Design the outer tube of a damper's gas reservoir. It holds up to 45 bar, with oil at one end and nitrogen at the other, and is exposed to stones, salt and washing.

Datum is the face that butts on the base. The base enters the tube with an M48 × 1.5 thread over the first 13 mm, then a plug for a 45 mm bore with its O-ring between 20 and 23 mm. A floating piston slides in the 45 mm bore from 26 mm up. At the far end a loose cap, its O-ring between 121 and 125 mm, is pushed outward by the gas. A snap ring of 2.5 mm wire for a 45 mm bore, centred at 129.25 mm, must hold it. Piston and cap go in from that end.

A suspension spring of 106 mm diameter runs parallel, its axis 82 mm from the tube's. 20,000 a year.

The spring's flank is 29 mm from the tube's axis. An outside diameter of 52 mm leaves 3 mm of air and a 3.5 mm wall. At 45 bar the hoop stress is 4.5 × 45 / (2 × 3.5) = 29 MPa, so 6061-T6 aluminium is ample. I turn and bore it from tube and anodise it black, with the fits masked.

The gas pushes the cap with 7.2 kN. The thinnest ring is at the thread relief, 284 mm², and carries 25 MPa.

Past the relief a taper leads the base's O-ring into the bore. At the gas end the wire ring's groove is round and 47.5 mm across. Its inner side is a 3 mm ramp, because two O-rings have to cross the groove on their way in and a sharp edge would cut them. The tube ends at 134 mm with a chamfered mouth.

The model, in CadQuery:

```python
"""Reservoir tube."""

import cadquery as cq

RES_D = 52
RES_L = 134
RES_BORE = 45
RES_THREAD = 48
SPIGOT_THREAD_L = 13
RELIEF_W = 3.15
LEAD_IN_Z = 18.5
EDGE = 0.5
LID_IN, MOUTH = 4, 1
LID_STEP = 2
WIRE_D = 2.5
WIRE_R = 1.4
WIRE_FLAT, WIRE_RAMP = 0.8, 3  # the groove's inner flank leads the O-rings back into the bore
WIRE_Z = RES_L - LID_IN - LID_STEP + WIRE_D / 2


def half_section(*points):
    """Half section through (diameter, z) points."""
    return cq.Workplane("XZ").polyline([(d / 2, z) for d, z in points])


def socket(thread, bore):
    """Outline of a tube's threaded mouth, with its relief and the O-ring's lead-in."""
    return [(thread, 0), (thread, SPIGOT_THREAD_L), (thread + 0.4, SPIGOT_THREAD_L), (thread + 0.4, SPIGOT_THREAD_L + RELIEF_W),
            (thread - 0.6, SPIGOT_THREAD_L + RELIEF_W), (bore, LEAD_IN_Z)]


tube = (
    half_section((RES_D - 2 * EDGE, 0), (RES_D, EDGE), (RES_D, RES_L - EDGE), (RES_D - 2 * EDGE, RES_L), (RES_BORE + 2 * MOUTH, RES_L),
                 (RES_BORE, RES_L - 2 * MOUTH), *reversed(socket(RES_THREAD, RES_BORE)))
    .close()
    .revolve(360, (0, 0, 0), (0, 1, 0))
)

root, flat = RES_BORE + WIRE_D, WIRE_Z - WIRE_FLAT
wire_seat = (
    half_section((RES_BORE - 1, WIRE_Z), (RES_BORE, flat - WIRE_RAMP), (root, flat))
    .lineTo(root / 2, WIRE_Z)
    .threePointArc((root / 2 - WIRE_R + WIRE_R * 0.5 ** 0.5, WIRE_Z + WIRE_R * 0.5 ** 0.5), (root / 2 - WIRE_R, WIRE_Z + WIRE_R))
    .close()
    .revolve(360, (0, 0, 0), (0, 1, 0))
)

result = tube.cut(wire_seat)
```
